A shock absorber stops a runaway carriage at each end of a linear axis. Behind it is a housing with an open window, and something must carry the blow across that window. Datum: the axis's middle and its underside.
- Window: 88 wide, from height 6 to 128. The housing is 140 wide and can be recessed 9.5 mm round the window.
- Shock absorber: centre at height 81, flange 76 x 57, four M8 on 60 x 41, and a 12 mm pilot 3 mm long.
- Force: 27.6 kN, straight into the housing, on rare occasions.
- A belt passes through the window above height 120 and below height 14.
- Housing screws pass at ±55, heights 12 and 114, in 9 mm holes, and must stay clear.
- The housing is of soft aluminium, about 170 MPa yield.
- 400 a year, indoors.

With only 9.5 mm of depth, strength has to come from the steel. Taken as a point load at mid-span, the blow bends the plate with 27,600 × 88 / 4 = 607 N m. The plate is 73 high less the 12.4 mm pilot hole, which gives 917 mm³ and 662 MPa. Quenched and tempered 42CrMo4 yields at about 750 MPa; structural steel at 355 MPa would bend. The absorber's flange spreads the load, so the real stress is lower, but a test blow should confirm it.

The plate is laser-cut from 9.53 mm stock. It is 118 wide, so it bears 15 mm on each side of the window, with a mean pressure of about 20 MPa on the aluminium. It reaches from height 42 to 115, between the belt's two runs. The upper corners slope in to clear the housing screws.

The absorber's four M8 are tapped straight into the plate. Two countersunk M5 hold it in place.

The part in build123d (millimetres):

```python
"""Buffer plate, lying flat: y points up the axis from the two M5 screws, which are at height 72, and z = 0 is the face on the housing."""

from build123d import *

THREAD = {4: (0.7, 3.3, 4.5, 7, 8, 3), 5: (0.8, 4.2, 5.5, 8.5, 10, 4), 6: (1, 5, 6.6, 10, 11, 5), 8: (1.25, 6.8, 9, 13, 14, 6), 10: (1.5, 8.5, 11, 16, 18, 8)}
SUNK_HEAD = 2.24  # ISO 10642 head, in thread diameters
BUFFER_Z = 81
BUFFER_PILOT = (12, 3)
BUFFER_PLAY = 0.4
BUFFER_HOLES = [(s * 30, t * 20.5) for s in (-1, 1) for t in (-1, 1)]
STOP_W = 118
STOP_TOP_W = 72
STOP_T = 9.53
STOP_R = 7
STOP_Z = 72
STOP_SCREW_X = 51
STOP_LEVELS = (-30, 8, 43)  # its foot, shoulders and top, from its screws
DOWN = (0, 0, -1)
UP = (0, 0, 1)
SIDES = (-1, 1)


def both_sides(half):
    """A symmetric outline from its right half; a corner is (x, z) or (x, z, radius)."""
    return half + [(-p[0], *p[1:]) for p in reversed(half)]


def section(outline, voids=(), ports=()):
    """A sketch from an outline with rounded corners, less its chambers and round ports (x, z, diameter)."""
    with BuildSketch() as sketch:
        for corners, mode in [(outline, Mode.ADD), *((void, Mode.SUBTRACT) for void in voids)]:
            with BuildLine():
                FilletPolyline(*[p[:2] for p in corners], radius=[p[2] if len(p) > 2 else 0 for p in corners], close=True)
            make_face(mode=mode)
        for x, z, d in ports:
            with Locations((x, z)):
                Circle(d / 2, mode=Mode.SUBTRACT)
    return sketch.sketch


def half_section(contour):
    """The sketch of a round piece, from (diameter, z) corners, to revolve about z."""
    with BuildSketch(Plane.XZ) as sketch:
        with BuildLine():
            Polyline(*[(d / 2, z) for d, z in contour], close=True)
        make_face()
    return sketch.sketch


def facing(point, way):
    """A place whose -z points along way: the mouth of a hole, or the seat of a screw's head."""
    return Plane(point, z_dir=-Vector(way)).location


def holes(points, way, steps):
    """Cuts a hole of (diameter, depth) steps at each point."""
    cutter = Solid.revolve(half_section([(0, 0), *((d, -depth) for d, depth in steps), *([(0, -steps[-1][1])] if steps[-1][0] else [])]).face(), 360, Axis.Z)
    with Locations(*[facing(p, way) for p in points]):
        add(cutter, mode=Mode.SUBTRACT)


def plain(d, depth):
    return [(d, 0), (d, depth)]


def countersunk(size, depth, sink=0.0):
    mouth = SUNK_HEAD * size + 2 * sink
    return [(mouth, 0), (THREAD[size][2], (mouth - THREAD[size][2]) / 2), (THREAD[size][2], depth)]


def stop_outline(play=0.0, z=0.0):
    foot, shoulder, top = [z + level for level in STOP_LEVELS]
    return both_sides([(STOP_W / 2 + play, foot - play, STOP_R), (STOP_W / 2 + play, shoulder + play / 2, STOP_R), (STOP_TOP_W / 2 + play / 2, top + play, STOP_R)])


STOP_OUTLINE = stop_outline()
BUFFER_SEAT = (0, BUFFER_Z - STOP_Z, STOP_T)
BUFFER_THREADS = [(x, BUFFER_SEAT[1] + y, STOP_T) for x, y in BUFFER_HOLES]

with BuildPart() as plate:
    extrude(section(STOP_OUTLINE), STOP_T, dir=UP)
    holes([(s * STOP_SCREW_X, 0, STOP_T) for s in SIDES], DOWN, countersunk(5, STOP_T))
    holes([BUFFER_SEAT], DOWN, plain(BUFFER_PILOT[0] + BUFFER_PLAY, STOP_T))
    holes(BUFFER_THREADS, DOWN, plain(8, STOP_T))

result = plate.part
```
